A patrol robot's front body shell needs a firm point on each flank, just above the drive wheel, and the nearest solid metal is the flat steel top of a suspension tower. Measure from that top face and its outer edge. The shell's inner face is crossed by the axis of an M4 screw 57 mm outboard and 20 mm below; the shell leans 12.5° inward as it rises, and the screw stands square to it. A spring adjuster sticks up through the tower, and its nearest side is 25 mm in from the edge. A person leaning on the shell can put 150 N on the screw in any direction. Indoor use, 200 a year.

A strip of 4.76 mm steel, 20 mm wide, with a single bend covers the distance. One leg lies on the tower and reaches 16 mm in from its edge, which leaves 9 mm to the adjuster. The other leg hangs down behind the shell at the shell's own 12.5°, so the plastic is clamped flat.

The worst load acts about square to the line from the tower's edge to the screw: 150 N × 61 mm = 9.2 N m at that edge, or about 121 MPa in a 20 × 4.76 mm section. S235 has nearly twice that. The thickness also holds six turns of M4 thread, so no nut is needed behind a closed shell.

The blank is laser cut and bent, then welded to the tower. The thread is tapped after welding, in a jig, because the heat would otherwise move it.

CAD program (build123d, mm):

```python
"""Shell bracket, the left one. Y is measured outboard from the robot's middle and Z up from the floor: the tower's outer edge is at Y 247 and its top face at Z 291.76."""

import math
from functools import cache
from build123d import *

WALL = 3
THICK = 4.76
HALF_WIDTH, WAIST_Z = 315, 235
FLANK_LEAN = 12.5
FLANK = (0, HALF_WIDTH, WAIST_Z, 90, FLANK_LEAN)
TOP_SCREW = (10, 272)
ARM_Y = 217
TOWER_Z = 287


def polar(radius, angle):
    return radius * math.cos(math.radians(angle)), radius * math.sin(math.radians(angle))


def outline(points, grow=0):
    """A flat face through (u, v) or (u, v, corner radius), with every side moved outward by grow."""
    spots = [Vector(p[0], p[1]) for p in points]
    if sum(a.cross(b).Z for a, b in zip(spots, spots[1:] + spots[:1])) < 0:
        return outline(points[::-1], grow)
    turns = []
    for k, (spot, point) in enumerate(zip(spots, points)):
        come, go = (spot - spots[k - 1]).normalized(), (spots[(k + 1) % len(spots)] - spot).normalized()
        angle = math.atan2(come.cross(go).Z, come.dot(go))
        spot += Vector(come.Y + go.Y, -come.X - go.X) * (grow / (1 + come.dot(go)))
        radius = max(point[2] + grow * math.copysign(1, angle), 0) if len(point) > 2 else 0
        reach = radius * abs(math.tan(angle / 2))
        turns.append([spot - come * reach, spot + (go - come).normalized() * (math.hypot(radius, reach) - radius), spot + go * reach] if radius else [spot])
    edges = [Edge.make_three_point_arc(*turn) for turn in turns if len(turn) > 1]
    edges += [Edge.make_line(a[-1], b[0]) for a, b in zip(turns, turns[1:] + turns[:1]) if (a[-1] - b[0]).length > 1e-6]
    face = Face(Wire(edges))
    return face if face.normal_at().Z > 0 else -face


def folded(points, thickness, radius):
    """Section of a bent strip: one face runs through the points, and the metal lies to its left."""
    spots, near, far = [Vector(*p) for p in points], [], []
    ways = [(b - a).normalized() for a, b in zip(spots, spots[1:])]
    for spot, come, go in zip(spots, ways[:1] + ways, ways + ways[-1:]):
        other = spot + Vector(-come.Y - go.Y, come.X + go.X) * (thickness / (1 + come.dot(go)))
        turn = come.cross(go).Z
        radii = [(), ()] if abs(turn) < 1e-9 else [(radius + thickness,), (radius,)][::1 if turn > 0 else -1]
        near.append((spot.X, spot.Y, *radii[0]))
        far.append((other.X, other.Y, *radii[1]))
    return near + far[::-1]


def plane_of(facet, side=1):
    """A facet as a plane: z points outward and x lies level."""
    x, y, z, heading, lean = facet
    level, rise = polar(1, lean)
    return Plane((x, side * y, z), (*polar(1, side * heading + 90), 0), (*polar(level, side * heading), rise))


def on(facet, x=None, y=None, z=None, side=1, out=0):
    """The place on a facet that has the two coordinates given, lifted off it by out."""
    plane, spot = plane_of(facet, side), [x, y and side * y, z]
    free = spot.index(None)
    spot[free] = 0
    spot[free] = (plane.origin - Vector(*spot)).dot(plane.z_dir) / tuple(plane.z_dir)[free]
    return Plane(Vector(*spot) + plane.z_dir * out, plane.x_dir, plane.z_dir).location


def drill(places, diameter, depth=8):
    """Holes along the z of each place, to that depth both ways."""
    with Locations(*places):
        Cylinder(diameter / 2, 2 * depth, mode=Mode.SUBTRACT)


def bent_strip(points, thickness, width):
    """A strip bent to a section in (y, z), with its width along x."""
    with BuildPart() as strip:
        extrude(Plane.YZ * outline(folded(points, thickness, thickness * (1.3 if thickness > 3 else 1))), width / 2, both=True)
    return strip.part


@cache
def make_shell_bracket():
    top = TOWER_Z + 2 * THICK
    wall = [(on(FLANK, x=0, z=z).position.Y - WALL / math.cos(math.radians(FLANK_LEAN)), z) for z in (TOP_SCREW[1] - 12, top)]
    with BuildPart() as bracket:
        add(bent_strip([*wall, (ARM_Y + 14, top)], THICK, 20))
        drill([on(FLANK, x=0, z=TOP_SCREW[1])], 4)
    return bracket.part


result = make_shell_bracket()
```
